We need the uprights that hold a bar robot's shelf above its turning platform. There are four in a robot, and we build one robot a year.

Take the platform's top face as datum. The shelf's underside lies 163.2 mm above it. Both are aluminium plates, 4.76 and 6.35 mm thick, with 5.5 mm holes in line at each corner of a 145 × 160 mm rectangle. A drive cover stands at least 10 mm from each hole's centre.

About 25 kg rests on the shelf. Add a tipping moment of 50 N m and a sideways shove of 25 N. Beer may run down the uprights, and they stay in plain view.

Length and straightness matter here; strength hardly does. The tipping moment puts 50 / (2 × 0.145) = 172 N on a rod, and the weight adds 61 N. Over the 52 mm² left round a 5 mm thread that is under 5 MPa. The shove, shared by four rods held at both ends, bends each by 25 × 163 / 8 = 510 N mm, or about 7 MPa.

So I pick a stock size, 9.525 mm bright bar in 304 stainless. It needs no coating against beer, and it clears the drive cover by 5 mm. Each rod is sawn a little long, then faced square at both ends in a lathe, to 163.2 mm. All four must match within 0.1 mm, or the shelf rocks.

Both ends are tapped M5, 13 mm deep, so a plain screw through each plate pulls it flat against the rod's end. The tap drill goes 2.4 mm further, to leave room for the tap's tip.

CAD program (CadQuery, mm):

```python
"""Lower rod."""

import cadquery as cq

PITCH = {3: 0.5, 4: 0.7, 5: 0.8, 6: 1, 8: 1.25}
CORE = {3: 2.5, 4: 3.3, 5: 4.2, 6: 5, 8: 6.8}
ROD_D = 9.525
PLATFORM_Z = 500
PLATFORM_T = 4.76
PLATFORM_TOP = PLATFORM_Z + PLATFORM_T
SHELF_Z = 668


def tapped(body, m, face, depth):
    """Blind threads; the tap drill goes three pitches further."""
    return (
        body.faces(face)
        .workplane(origin=(0, 0, 0))
        .cboreHole(CORE[m], m, depth, depth + 3 * PITCH[m])
    )


d = ROD_D
length = SHELF_Z - PLATFORM_TOP

rod = cq.Workplane("XY").circle(d / 2).extrude(length)
rod = tapped(rod, 5, "<Z", 13)
rod = tapped(rod, 5, ">Z", 13)

result = rod
```
